At the end of each drone arm, this part carries the motor and houses its speed controller. The arm is a 28 mm tube; the motor's axis crosses the tube's axis, tilted 7° outward from square to it. Taking that crossing as datum, the motor stands above on a 56 mm base with four M4 threads on a 30 mm circle, and needs cooling air from below.

Under it goes a controller, 44 x 28 x 13 mm, with plugs 5.4 mm high lying on top. It has to come out downward, and a cover closes the room. The supply leads arrive through the tube with a 5.4 x 14 mm plug on their end. A light shell goes round the outside. The rotor lifts with 60 N and twists with 1.4 N m, and its heat should leave through this part. 320 a year.

I make it one milled piece of 6061, because it must be stiff, hold the 7° angle and lead heat away. The body is a cup, 80 mm across with 2 mm walls, open below. Its 3 mm top carries the motor and has four 14 mm air holes. Inside it is 23 mm deep; controller and plugs take 18.4 mm, which leaves room for the leads.

Toward the hub, a 36 mm wide pad runs into a stub of 33 mm diameter, bored for the tube. The tube goes in 43 mm, about one and a half diameters. The stub is slit, so that a separate ring can draw it shut, and a rivet hole fixes the angle. Behind the tube an 18 mm way passes the plug.

Four bosses take M3 screws for the cover, and two threads in the side hold the shell. The cup's inside corners are open enough for an 8 mm cutter.

CAD program (CadQuery, mm):

```python
"""Motor seat. A cup that carries the motor and holds its controller, with a slit stub for the tube."""

import math
import cadquery as cq

DIHEDRAL = 12
MOTOR_LEAN = 5  # inward
CLEAR = {3: 3.4, 4: 4.5}
TAP_DRILL = {3: 2.5, 4: 3.3, 5: 4.2, 6: 5.0}
PITCH = {3: 0.5, 4: 0.7, 5: 0.8, 6: 1.0}
LEAD_IN = 0.5
RIVET_HOLE = 3.1
BIG_CORNER = 6.5
SOCKET_D = 33
TUBE_D = 28
BORE_D = TUBE_D + 0.05  # clamps before they are drawn shut
POD_TILT = DIHEDRAL - MOTOR_LEAN
CUP_D, CUP_WALL, CUP_BOTTOM = 80, 2, -22
SEAT_Z, SEAT_T = 4, 3
PAD_FACE, PAD_W, PAD_TOP, PAD_BACK, PAD_INSIDE = -39, 36, 13, -35, -30
STUB_END, TUBE_STOP = -85, -42
STUB_SLIT, STUB_SLIT_L = 2.5, 24
POD_WAY, POD_WAY_DROP = 18, 4
POD_RIVET_AT = -56
BOSS_R, BOSS_D = 35, 7
BOSS_ANGLES = (30, 150, 210, 330)
SEAT_HOLE, SEAT_VENT, SEAT_VENT_R = 16, 14, 22.5
INSIDE_R = 4  # the cutter's corner
COWL_SCREW_Z = -6
COWL_SCREW_ANGLES = (30, 330)
MOTOR_PCD = 30


def polar(radius, degrees):
    return radius * math.cos(math.radians(degrees)), radius * math.sin(math.radians(degrees))


def along(piece):
    """A piece drawn along x, tilted to the tube."""
    return piece.rotate((0, 0, 0), (0, 1, 0), -POD_TILT)


def tapped(size, depth):
    """A blind tapped hole from z = 0 up, drilled three pitches deeper."""
    core, deep = TAP_DRILL[size] / 2, depth + 3 * PITCH[size]
    return (
        cq.Workplane("XZ")
        .polyline([(0, 0), (0, deep + 0.6 * core), (core, deep), (core, depth), (size / 2, depth), (size / 2, 0)])
        .close()
        .revolve(360, (0, 0, 0), (0, 1, 0))
    )


def seat_block(pad_end, height):
    pad = cq.Workplane("XY").box(-pad_end, PAD_W, height, centered=(False, True, False)).translate((pad_end, 0, 0))
    return (
        cq.Workplane("XY")
        .circle(CUP_D / 2)
        .extrude(height)
        .union(pad)
        .edges("|Z")
        .filter(lambda e: pad_end + 1 < e.Center().x < 0)
        .fillet(BIG_CORNER)
    )


def seat_room(height):
    """The room in the cup: the path of the cutter's centre, widened by its radius."""
    cutter = INSIDE_R + 0.5
    pad = (
        cq.Workplane("XY")
        .box(CUP_D, CUP_D, height, centered=(False, True, False))
        .translate((PAD_INSIDE + cutter - CUP_D, 0, 0))
    )
    bosses = (
        cq.Workplane("XY")
        .pushPoints([polar(BOSS_R, a) for a in BOSS_ANGLES])
        .circle(BOSS_D / 2 + cutter)
        .extrude(height)
    )
    return (
        cq.Workplane("XY")
        .circle(CUP_D / 2 - CUP_WALL - cutter)
        .extrude(height)
        .cut(pad)
        .cut(bosses)
        .faces(">Z")
        .wires()
        .toPending()
        .offset2D(cutter)
        .extrude(-height, combine=False)
    )


seat = seat_block(STUB_END, PAD_TOP - CUP_BOTTOM).translate((0, 0, CUP_BOTTOM))
seat = seat.cut(
    cq.Workplane("XY")
    .box(CUP_D, CUP_D, PAD_TOP, centered=(False, True, False))
    .translate((PAD_BACK, 0, SEAT_Z))
)

# the pad's face and the stub
front = cq.Workplane("XY").box(CUP_D, CUP_D, CUP_D, centered=(False, True, True)).translate((PAD_FACE - CUP_D, 0, 0))
stub = cq.Workplane("YZ", origin=(STUB_END, 0, 0)).circle(SOCKET_D / 2).extrude(PAD_FACE - STUB_END)
seat = seat.cut(along(front)).union(along(stub))

seat = seat.cut(seat_room(SEAT_Z - SEAT_T - CUP_BOTTOM).translate((0, 0, CUP_BOTTOM)))

# the tube's bore with its lead-in, the way into the cup, the rivet
bore = (
    cq.Workplane("XZ")
    .polyline([
        (STUB_END, 0),
        (STUB_END, BORE_D / 2 + LEAD_IN),
        (STUB_END + LEAD_IN, BORE_D / 2),
        (TUBE_STOP, BORE_D / 2),
        (TUBE_STOP, 0),
    ])
    .close()
    .revolve(360, (0, 0, 0), (1, 0, 0))
)
way = (
    cq.Workplane("YZ", origin=(STUB_END, 0, -POD_WAY_DROP))
    .circle(POD_WAY / 2)
    .extrude(PAD_INSIDE + 4 - STUB_END)
)
rivet = cq.Workplane("XY", origin=(POD_RIVET_AT, 0, 0)).circle(RIVET_HOLE / 2).extrude(SOCKET_D)
seat = seat.cut(along(bore)).cut(along(way)).cut(along(rivet))

seat = seat.cut(
    cq.Workplane("XY", origin=(STUB_END, 0, -PAD_TOP)).slot2D(2 * STUB_SLIT_L, STUB_SLIT).extrude(CUP_BOTTOM)
)

seat = seat.cut(
    cq.Workplane("XY", origin=(0, 0, SEAT_Z))
    .circle(SEAT_HOLE / 2)
    .polarArray(SEAT_VENT_R, 0, 360, 4)
    .circle(SEAT_VENT / 2)
    .polarArray(MOTOR_PCD / 2, 45, 360, 4)  # the motor's face: four M4
    .circle(CLEAR[4] / 2)
    .extrude(-SEAT_T)
)

for a in BOSS_ANGLES:
    seat = seat.cut(tapped(3, 8).translate((*polar(BOSS_R, a), CUP_BOTTOM)))

cowl_screw = (
    cq.Workplane("YZ", origin=(CUP_D / 2, 0, COWL_SCREW_Z))
    .circle(1.5)
    .extrude(-(CUP_D / 2 - BOSS_R + BOSS_D))
)
for a in COWL_SCREW_ANGLES:
    seat = seat.cut(cowl_screw.rotate((0, 0, 0), (0, 0, 1), a))

result = seat
```
